An electronics box at a robot's foot needs its lid. The box is cast aluminium with a flat mouth 186 × 160 mm, 10 mm corner radius and 8 mm walls. Inside, its corners are rounded to 30 mm, which leaves metal there for the lid's screws. From the mouth's centre, M6 threads lie at (±83, ±70).

The lid also carries the circuit board, so that both come out together. The board is 130 × 110 mm, weighs about 40 g bare, and hangs inside on four M3 spacers, 10 mm long, at (±60, ±50). The joint gets sealant against dust and splashes. People may lean on the box. We build 1,000 a year.

Nothing here needs depth, so the lid is a flat sheet, laser-cut in one pass with all its holes. 5052 aluminium doesn't rust where a scratch goes through the coating. At 3 mm the sheet is stiff enough to press the sealant between screws 166 and 140 mm apart, and to carry a light board.

The outline repeats the mouth, 186 × 160 mm with 10 mm corners, so no edge stands out. The outer four holes are 6.6 mm for M6. The inner four are 3.4 mm for M3 screws that hold the spacers from outside, so the board can be fitted to the lid on the bench. These four holes open into the box inside the sealed joint, and bare screws would let splashes creep through, so their heads are bedded in sealant as the spacers go on. The board has screws of its own at the spacers' inner ends, so it comes off without breaking these seals. Tumbling takes off the burrs before powder coating.

CAD program (CadQuery, mm):

```python
"""Converter lid."""

import cadquery as cq

CLEAR = {3: 3.4, 4: 4.5, 5: 5.5, 6: 6.6, 8: 9, 10: 11, 12: 13.5, 16: 17.5, 24: 25}
PANEL_T = 3
RDC_W = 186
RDC_H = 160
BOARD_W = 130
BOARD_H = 110


def corners(w, h):
    return [(w / 2, h / 2), (-w / 2, h / 2), (-w / 2, -h / 2), (w / 2, -h / 2)]


RDC_LID_SPOTS = corners(RDC_W - 20, RDC_H - 20)
BOARD_SPOTS = corners(BOARD_W - 10, BOARD_H - 10)
LID_HOLES = [(CLEAR[6], RDC_LID_SPOTS), (CLEAR[3], BOARD_SPOTS)]  # the M3 screws' heads are bedded in sealant

lid = cq.Workplane("XY").rect(RDC_W, RDC_H).extrude(PANEL_T).edges("|Z").fillet(10)
for d, spots in LID_HOLES:
    lid = lid.cut(cq.Workplane("XY").pushPoints(spots).circle(d / 2).extrude(PANEL_T))

result = lid
```
